This body joins a lead screw to a worm crossing it at right angles, 27.75 mm above, in a splash-proof 6 kN actuator. Along the screw from the wheel's middle, rearward positive, a 32 mm bearing lies at −25 to −15 and pulls forward with up to 15 kN. A tube threaded 45 × 1.5 ends at −31.5, where a 33 mm nut can strike with 15 kN. The 40.5 mm wheel enters from the rear, then an end piece with an O-ring round its 40.96 mm spigot, seated at +27 by six M3 screws on a 23.5 mm radius (0, ±45, ±135, 180° from the worm side) and a 3 mm dowel at 90°. The worm's 28 mm bearings start 16 mm either side of the screw; at ±27.5 mm end pieces on 0.5 mm gaskets, one with a 3 mm dowel 18 mm above the worm, are held by four M3 through bolts on a 26 mm square. It takes an M8 × 1 grease nipple; 1,500 a year.

Two crossed bores at an exact distance call for one rigid piece. At 1,500 a year a gravity die pays and a pressure die doesn't, so it is A356, heat treated to T6 and then bored.

The shape is two barrels, 53 mm and 43.5 mm across, blended with a 4 mm radius. The die parts through the screw's axis, so the worm barrel, which lies along the die's pull, has 1.5° of draft each way.

From the rear the main bore steps down from 41 to 32 to 27 mm, so wheel and bearing go in from one side. The step from 32 to 27 mm takes the pull: less the bearing's 0.6 mm chamfer, 15 kN on about 172 mm² is 87 MPa, against a yield of 200. The front face of the same web stops the nut.

Both worm bearings measure 28 mm outside, so one straight bore serves them. The lower two bolt holes cross the wheel chamber, 5 mm or more clear of the wheel's rim. A flat on top seats the nipple.

The part in CadQuery (millimetres):

```python
"""Gear housing."""

from math import cos, radians, sin, tan
import cadquery as cq

GASKET_T = 0.5
LEAD_IN = 0.5
CLEARANCE = {3: 3.4, 5: 5.5}
PITCH = {3: 0.5, 4: 0.7, 5: 0.8, 12: 1.75}
RELIEF_W = 3
RELIEF_OVER = 0.4
MODULE = 1.5
TEETH = 25
WORM_PD = 18
WHEEL_PD = MODULE * TEETH
CENTRES = (WORM_PD + WHEEL_PD) / 2
THRUST = (12, 32, 10, 18.4)  # 7201 B, a pair face to face
FAR_BEARING = (12, 28, 8, 17.1)  # 6001
THRUST_X = 25  # outer faces of the pair
BARREL_D, BARREL_FRONT, BARREL_REAR = 53, -47.5, 27
BOSS_BAND_D, BOSS_BAND_L = 52.2, 6.5  # turned band at the tube's end of the barrel
WORM_BARREL_D, WORM_BARREL_HALF = 43.5, 27.5
DRAFT = 1.5
BLEND = 4
CHAMBER_D, CHAMBER_FRONT = 41, -16
MOUTH_D, MOUTH_L = 41.7, 1  # lead-in for the O-ring
SHOULDER_D = 27  # behind a thrust bearing's outer ring
SOCKET_L = 16
EYE_SCREW_R, EYE_SCREW_ANGLES = 23.5, (-45, 0, 45, 135, 180, 225)
EYE_TAP_L, EYE_DRILL_L = 8.5, 10.5
DOWEL_D = 3
DOWEL_DEPTH = 4
ADAPTER_DOWEL = (0, 18)
TIE_PITCH = 26  # square of the four bolts through cover, barrel and adapter
NIPPLE_SEAT_D, NIPPLE_SEAT_Z = 11, 21
NIPPLE_D = 8
WORM_FACE = WORM_BARREL_HALF + GASKET_T
TUBE_D = 45

ACROSS_WORM = cq.Plane(origin=(0, 0, CENTRES), xDir=(1, 0, 0), normal=(0, -1, 0))
WORM_SECTION = cq.Plane(origin=(0, 0, CENTRES), xDir=(0, 0, -1), normal=(1, 0, 0))
SCREW_SECTION = cq.Plane(origin=(0, 0, 0), xDir=(0, 0, 1), normal=(0, 1, 0))


def polar(radius, angle):
    return radius * cos(radians(angle)), radius * sin(radians(angle))


def turned(corners, plane="XZ"):
    """A solid turned about the plane's y axis, from corners (diameter, z)."""
    points = [(d / 2, z) for d, z in corners]
    return cq.Workplane(plane).polyline(points).close().revolve(360, (0, 0, 0), (0, 1, 0))


def drilled(d, depth, tap=None, tap_depth=0):
    """A blind hole down from z = 0 with its drill point, and its thread at the major diameter."""
    mouth = [(tap, 0), (tap, -tap_depth), (d, -tap_depth)] if tap else [(d, 0)]
    return turned([(0, 0), *mouth, (d, -depth), (0, -depth - d / 2 * tan(radians(20)))])


def tapped(d, tap_depth, depth):
    return drilled(d - PITCH[d], depth, d, tap_depth)


def placed(hole, workplane, spots):
    return workplane.pushPoints(spots).eachpoint(lambda loc: hole.val().moved(loc), True)


def eye_screw_spots():
    """Across and up from the screw's axis."""
    return [polar(EYE_SCREW_R, 90 - angle) for angle in EYE_SCREW_ANGLES]


def housing_body(stock=0):
    """The two crossed barrels as cast, with stock on their four ends. The die parts at y = 0."""
    reach = WORM_BARREL_HALF + 3 * BLEND
    waist = WORM_BARREL_D + 2 * WORM_BARREL_HALF * tan(radians(DRAFT))
    tip = waist - 2 * reach * tan(radians(DRAFT))
    barrel_end = cq.Plane(origin=(BARREL_FRONT - stock, 0, 0), xDir=(0, 0, -1), normal=(1, 0, 0))
    worm_barrel = turned([(0, -reach), (tip, -reach), (waist, 0), (tip, reach), (0, reach)], WORM_SECTION)
    ends = cq.Workplane(origin=((BARREL_FRONT + BARREL_REAR) / 2, 0, 0)).box(
        BARREL_REAR - BARREL_FRONT + 2 * stock, 2 * (WORM_BARREL_HALF + stock), 4 * BARREL_D
    )
    return (
        cq.Workplane(barrel_end)
        .circle(BARREL_D / 2)
        .extrude(BARREL_REAR - BARREL_FRONT + 4 * BLEND)
        .union(worm_barrel)
        .edges("%BSPLINE")
        .fillet(BLEND)
        .intersect(ends)
    )


def housing_bore():
    socket = BARREL_FRONT + SOCKET_L
    return [(0, BARREL_FRONT), (TUBE_D + 2 * LEAD_IN, BARREL_FRONT), (TUBE_D, BARREL_FRONT + LEAD_IN),
            (TUBE_D, socket - RELIEF_W), (TUBE_D + RELIEF_OVER, socket - RELIEF_W), (TUBE_D + RELIEF_OVER, socket),
            (SHOULDER_D, socket), (SHOULDER_D, -THRUST_X), (THRUST[1], -THRUST_X),
            (THRUST[1], CHAMBER_FRONT - LEAD_IN), (THRUST[1] + 2 * LEAD_IN, CHAMBER_FRONT),
            (CHAMBER_D, CHAMBER_FRONT), (CHAMBER_D, BARREL_REAR - MOUTH_L), (MOUTH_D, BARREL_REAR), (0, BARREL_REAR)]


def boss_band():
    return [(BOSS_BAND_D - 2 * LEAD_IN, BARREL_FRONT), (BOSS_BAND_D, BARREL_FRONT + LEAD_IN), (BOSS_BAND_D, BARREL_FRONT + BOSS_BAND_L)]


seat, half = FAR_BEARING[1], WORM_BARREL_HALF
worm_bore = [(0, -half), (seat + 2 * LEAD_IN, -half), (seat, LEAD_IN - half),
             (seat, half - LEAD_IN), (seat + 2 * LEAD_IN, half), (0, half)]

housing = (
    housing_body()
    .cut(turned([*boss_band(), (BARREL_D + 2, BARREL_FRONT + BOSS_BAND_L), (BARREL_D + 2, BARREL_FRONT)], SCREW_SECTION))
    .cut(turned(housing_bore(), SCREW_SECTION))
    .cut(turned(worm_bore, WORM_SECTION))
)

ties = (
    cq.Workplane(ACROSS_WORM)
    .rarray(TIE_PITCH, TIE_PITCH, 2, 2)
    .circle(CLEARANCE[3] / 2)
    .extrude(WORM_FACE, both=True)
)
adapter_face = cq.Workplane(ACROSS_WORM).workplane(offset=half)
eye_face = cq.Workplane("YZ", origin=(BARREL_REAR, 0, 0))
housing = (
    housing.cut(ties)
    .cut(placed(drilled(DOWEL_D, DOWEL_DEPTH), adapter_face, [ADAPTER_DOWEL]))
    .cut(placed(tapped(3, EYE_TAP_L, EYE_DRILL_L), eye_face, eye_screw_spots()))
    .cut(placed(drilled(DOWEL_D, DOWEL_DEPTH), eye_face, [(EYE_SCREW_R, 0)]))
)

nipple_seat = cq.Workplane(origin=(0, 0, CENTRES + NIPPLE_SEAT_Z))
housing = (
    housing.cut(nipple_seat.circle(NIPPLE_SEAT_D / 2).extrude(3))
    .cut(cq.Workplane(origin=(0, 0, CENTRES + NIPPLE_SEAT_Z)).circle(NIPPLE_D / 2).extrude(-10))
)

result = housing
```
